We need the plain bearing inside a servo's third gear: it turns with the gear, at up to 275 rpm, on a fixed, hardened pin 1.99 mm across. The gear's steel pinion is 5.1 mm long with a 3.0 mm bore, and the bearing goes in from below; a wheel already pressed round the pinion's upper 2.2 mm narrows that bore a little, so the two fits together close the bearing's bore by 0.006 to 0.018 mm. Its lower end also rests on a rotating steel collar 2.65 mm across. Tooth forces add up to 330 N in short stalls, with grease. Too much play would be felt at the arm. Yearly quantity: 20,000.

Load is high and speed low, and both the pin and the collar below are steel. Phosphor bronze suits that and turns well from bar.

The bush fills the whole 5.1 mm of the pinion. About 5 mm of it bears on the pin, so the mean pressure in stall is 330 / (2 x 5) = 33 MPa.

It is 3.01 mm outside, a 0.01 mm press in the pinion. The bore has to allow for both press fits: reamed to 2.02 mm, it closes to between 2.002 and 2.014 mm, which leaves 0.012 to 0.024 mm of play on the pin. Reamed to an even 2 mm, it could close to 1.982 mm and seize.

The wall is just under 0.5 mm, and the plain end rests on the collar as a thrust face. A 0.1 mm chamfer on the upper outside edge leads the bush into the pinion, and one in the lower mouth leads the gear onto its pin.

The model, in FreeCAD:

```python
"""Third bush. Reamed over size, since its own press fit and the third wheel's close its bore."""

import FreeCAD as App
import Part
from FreeCAD import Vector

END_PLAY = 0.02
EDGE = 0.1
PIN_PRESS = 0.01
WHEEL_FACE = [0.7, 0.85, 2.2, 2.5]
BUSH_FLANGE = 0.15
WHEEL_Z = [BUSH_FLANGE + END_PLAY, 1.25, 5.35, 2.45]  # wheels that overlap are 0.35 or more apart
TRAIN_TOP = WHEEL_Z[2] + WHEEL_FACE[2]
LINER_D = 3
LINER_BORE = 2.02
THIRD_L = TRAIN_TOP - WHEEL_Z[3]
d = LINER_D + PIN_PRESS
length = THIRD_L
lead_in = EDGE
bore = LINER_BORE

bush = Part.makeCylinder(d / 2, length)
bush = bush.makeChamfer(EDGE, [e for e in bush.Edges if e.CenterOfMass.z > length - EDGE / 2])
bush = bush.cut(Part.makeCylinder(bore / 2, length))
bush = bush.cut(Part.makeCone(bore / 2 + lead_in, 0, bore / 2 + lead_in))

result = bush
Part.show(result)
```
